- A cowl that closes the gap where a drone's arm tube leaves its body shell, and blends one into the other.
- Datum: the arm's axis, measured outward from the aircraft's centre.
- Tube: 40 mm outside. The cowl slides on from the outer end.
- Shell opening: an ellipse 67.6 mm wide and 63.6 mm high, its middle 5 mm above the axis, cut parallel to the axis. The curved shell wall crosses it between about 148 and 184 mm out. Sealant will close the joint.
- The tube is free as far as 260 mm out.
- Warm air must leave the shell here through at least 150 mm², not through the top, where rain falls in.
- No load but the airflow at 60 km/h. Full sun and rain.
- Yearly need: 600.

Six hundred a year of a thin, curved, visible piece suits a small injection mould, and ASA keeps its colour in the sun. The wall is 1.5 mm measured square to the axis, which leaves about 1.4 mm of thickness where the top slopes most, and 1.3 mm at the tip.

The cowl runs from 140 to 230 mm out. Its first 40 mm is almost straight, so that it nearly fills the opening along the curved shell wall and leaves only a narrow gap for the sealant. It narrows there by 0.6 mm a side, which serves as draft. Beyond that it shrinks to a 6 mm land round the tube, with 0.1 to 0.2 mm of play a side for glue. Every section lies inside the one before it, so the core draws out of the wide end.

Air leaves by two slots in each flank, 16 × 3 mm, 192 mm² in all. They sit where the flanks slope by about 18°. There the two mould halves can shut off on each other, and the slots need no slides.

The model, in build123d:

```python
"""Root fairing."""

from functools import cache
from build123d import *

CUT = Mode.SUBTRACT
TUBE_D = 40
FAIRING_WALL = 1.5
FAIRING_LAND = 6
FAIRING = [(140, 33.6, 31.6, 5), (180, 33, 31, 5), (191, 30.9, 29.4, 4.2), (202, 27.3, 26.3, 2.5), (213, 23.6, 23.3, 0.8), (224, 21.7, 21.7, 0)]
FAIRING_S = FAIRING[0][0]
GILL_S, GILL_Z, GILL_W = (192, 208), (-4, 2), 3  # cooling slots in both flanks


def at_x(x):
    return Plane.YZ.offset(x)


def brick(xs, ys, zs, mode=Mode.ADD):
    """A box between limits, as a feature of the part being built."""
    with Locations(tuple((a + b) / 2 for a, b in (xs, ys, zs))):
        Box(*(abs(b - a) for a, b in (xs, ys, zs)), mode=mode)


def span(size, middle=0.0):
    return (middle - size / 2, middle + size / 2)


def fairing_section(row, grow=0.0):
    s, half_width, half_height, rise = row
    with BuildSketch(at_x(s - FAIRING_S)) as section:
        with Locations((0, rise)):
            Ellipse(half_width + grow, half_height + grow - 0.01)
    return section.sketch


def fairing_body(grow):
    """The fairing's outside, or with a negative grow the room in it."""
    sections = [fairing_section(row, grow) for row in FAIRING]
    r = FAIRING[-1][1]
    with BuildPart() as body:
        loft(sections[:2])
        loft(sections[1:])
        if grow:
            loft([fairing_section((FAIRING[-1][0] + run, TUBE_D / 2, TUBE_D / 2, 0), play) for run, play in ((0, 0.21), (FAIRING_LAND, 0.1))])
        else:
            loft([sections[-1], fairing_section((FAIRING[-1][0] + FAIRING_LAND, r - 0.3, r - 0.3, 0))])
    return body.part


@cache
def make_root_fairing():
    """Blends the tube into the shell. Its origin is on the arm's axis, 140 out from the aircraft's centre; x runs outward and z up."""
    with BuildPart() as part:
        add(fairing_body(0))
        add(fairing_body(-FAIRING_WALL), mode=CUT)
        for z in GILL_Z:
            brick([s - FAIRING_S for s in GILL_S], span(2 * TUBE_D), span(GILL_W, z), CUT)
    return part.part


result = make_root_fairing()
```
